- Job: one of four legs that carry the beams of a 3 m robot track. Two stand in each pedestal.
- Datum: the track's centre line and the top of the floor plate.
- It fills the 326 mm between the floor plate (300 mm along the track, 500 across) and a head plate (150 along, 350 across), both 12 mm thick.
- Its outer face lies 166 mm from the centre line. A 12 mm brace, 230 mm high, meets the middle of that face.
- Screw heads of 13 mm under the head plate, 110 mm from the centre line, must stay free for a key.
- Loads at its top: 3.5 kN down, 4.3 kN along the track when the carriage hits its buffers, and 0.8 kN across.
- Indoor workshop; hands touch it.
- 120 a year.

The largest push runs along the track, so the leg is a flat plate with its width that way: 140 × 326 × 20 mm in S235, which welds readily.

Taken as a free-standing post, 4.3 kN × 326 mm on a 20 × 140 mm section gives 21 N/mm². The 0.8 kN across bends it the thin way and gives 28 N/mm², before the brace helps. Both are far below the 225 N/mm² yield of S235 at 20 mm thick.

A width of 140 leaves 5 mm of head plate at each edge for a weld. At 20 mm thick, the inner face stands 146 mm from the centre line, 29 mm clear of the screw heads.

It is laser-cut as a plain rectangle, with no holes. The outline is chamfered 0.5 mm on both faces, because hands meet those edges.

The part in CadQuery (millimetres):

```python
"""Upright, drawn lying flat: X runs along the track, Y up from the top of the floor plate.

Z = 0 is the outer face, 166 mm from the track's centre line; +Z points toward that line.
"""

import cadquery as cq

EDGE_BREAK = 0.5

BEAM_TOP = 500
BEAM_H = 150
BEAM_BOTTOM = BEAM_TOP - BEAM_H
PLATE_T = 12
UPRIGHT_W = 140
UPRIGHT_T = 20
UPRIGHT_H = BEAM_BOTTOM - 2 * PLATE_T

result = (
    cq.Workplane("XY")
    .box(UPRIGHT_W, UPRIGHT_H, UPRIGHT_T, centered=(True, False, False))
    .faces("<Z or >Z")
    .edges()
    .chamfer(EDGE_BREAK)
)
```
